- Anchors the rear eye of a steering actuator on top of a cart's beam.
- Datum: the pin's axis, which is upright; x runs back along the actuator and z up from the beam's flat top.
- Actuator eye: 20 mm across and 19.6 mm thick along the pin, centred at z = 43. It comes in from the front and swings a few degrees each way.
- Pin: an 8 mm shoulder screw with an M6 end, put in from above.
- Beam: two M6 screws come up through it at x = 13 and x = 36.
- The actuator pushes and pulls with 400 N.
- Mud, rain and vibration. Four a year.

The pin should be held above and below the eye, or it bends. That asks for a fork on a tall foot, which I mill from a 6061-T6 block, 30 mm wide, with its whole profile cut from the side.

The slot is 20 mm high, 0.4 mm more than the eye, and its end lies 14 mm behind the pin, so the eye's 10 mm radius swings free. The upper ear is 9.5 mm thick with a reamed 8 mm bore; the M6 thread is below the slot. Both are cut in one set-up, so they line up.

The actuator's force acts 43 mm above the beam and tries to tip the bracket: 400 x 43 = 17,200 N mm. The foot therefore runs from x = -10 to 45. Tipping back over its rear edge loads the front screw with about 500 N, little for an M6. Its threads are 16 mm deep. The back slopes off above z = 25.

The model, in CadQuery:

```python
"""Actuator bracket."""

import cadquery as cq

BEAM_TOP = 716
LEVER_BOTTOM = 769
BRACKET_W, BRACKET_FRONT, BRACKET_REAR, BRACKET_SLOT_END, BRACKET_EAR = 30, 10, 45, 14, 9.5
BRACKET_SCREWS = (13, 36)  # behind the pin
EYE_D = 20
PIN_D = 8
ACTUATOR_Z = LEVER_BOTTOM - EYE_D / 2
PITCH = {3: 0.5, 4: 0.7, 5: 0.8, 6: 1, 8: 1.25, 10: 1.5}


def outline(*corners):
    """The bracket's body through corners (x, z), or (x, z, radius) where they are rounded."""
    body = cq.Workplane("XZ").polyline([c[:2] for c in corners]).close().extrude(BRACKET_W / 2, both=True)
    for x, z, r in [c for c in corners if len(c) > 2]:
        body = body.edges(cq.selectors.NearestToPointSelector((x, 0, z))).fillet(r)
    return body


def tap(body, spots, z, d, depth):
    """Cuts blind threads from height z, upwards if depth is positive. Under a blind thread the core hole goes on for three pitches."""
    core_depth = depth + (3 if depth > 0 else -3) * PITCH[d]
    floor = cq.Workplane("XY", origin=(0, 0, z))
    return (
        body.copyWorkplane(floor).pushPoints(spots).circle(d / 2).cutBlind(depth)
        .copyWorkplane(floor).pushPoints(spots).circle((d - PITCH[d]) / 2).cutBlind(core_depth)
    )


SLOT_FROM = ACTUATOR_Z - EYE_D / 2 - BEAM_TOP
BRACKET_H = SLOT_FROM + EYE_D + BRACKET_EAR


def bracket_shape():
    front, slot = -BRACKET_FRONT, SLOT_FROM + EYE_D
    return outline((front, 0), (BRACKET_REAR, 0), (BRACKET_REAR, SLOT_FROM - 8, 6), (BRACKET_SLOT_END + 14, BRACKET_H, 6), (front, BRACKET_H, 2), (front, slot),
                   (BRACKET_SLOT_END, slot, 4.5), (BRACKET_SLOT_END, SLOT_FROM, 4.5), (front, SLOT_FROM))


piece = (
    bracket_shape()
    .copyWorkplane(cq.Workplane("XY", origin=(0, 0, BRACKET_H)))
    .circle(PIN_D / 2)
    .cutBlind(-BRACKET_EAR)
)
piece = tap(piece, [(0, 0)], SLOT_FROM, 6, -13)
piece = tap(piece, [(s, 0) for s in BRACKET_SCREWS], 0, 6, 16)

result = piece
```
